When a small robot parks on its charger, 1.25 A at about 22 V has to pass through two contacts under its flat plastic base, and two are needed a year. Each is wired from inside through a slot 3 mm across the robot and 5 mm along it, in a floor 2.4 mm thick whose underside is 15 mm above the ground. The charger's sprung pin aims at a point 15 mm outboard of the slot's middle and may miss by 10 mm across and 5 mm along, and the surface is scraped at every docking and never cleaned.

The pin's scatter sets the pad. A plate 24 mm long and 12 wide, centred on the aiming point, catches a miss of 10 by 5 mm with a little to spare.

The surface has to stay conductive while it is being scraped, which rules out thin plating. Nickel silver is the same metal all through, resists tarnish and takes solder. At 0.5 mm it is stiff enough, since the base backs it all over, and it takes little ground clearance.

The wire's connection comes from the same sheet. A tag 4 mm wide is laser-cut with the pad and bent up on the brake, with a 0.5 mm inside radius. It passes through the 5 mm slot and stands about 6 mm above the floor inside, enough to solder a wire without melting the plastic. The tag's section of 2 mm² carries 1.25 A with hardly any heating. The pad is bonded to the base, so no screw head stands in the pin's way.

CAD program (CadQuery, mm):

```python
"""Charging contact."""

import cadquery as cq

CONTACT = (27, 12, 0.5)
CONTACT_TAG = (4, 9)
CONTACT_NECK = 3


def bent_strip(length, height, thickness, radius, width):
    """A strip along y that comes down from height and turns to +x, with a bend of that inside radius."""
    x = thickness / 2 + radius  # centre of the bend
    z = thickness + radius
    return (
        cq.Workplane("XZ")
        .moveTo(-thickness / 2, height)
        .lineTo(-thickness / 2, z)
        .tangentArcPoint((x, 0), relative=False)
        .lineTo(length, 0)
        .lineTo(length, thickness)
        .lineTo(x, thickness)
        .tangentArcPoint((thickness / 2, z), relative=False)
        .lineTo(thickness / 2, height)
        .close()
        .extrude(width / 2, both=True)
    )


length, width, t = CONTACT
contact = bent_strip(CONTACT_NECK, CONTACT_TAG[1], t, t, CONTACT_TAG[0]).union(
    cq.Workplane("XY")
    .box(length - CONTACT_NECK, width, t, centered=(False, True, False))
    .translate((CONTACT_NECK, 0, 0))
)

result = contact
```
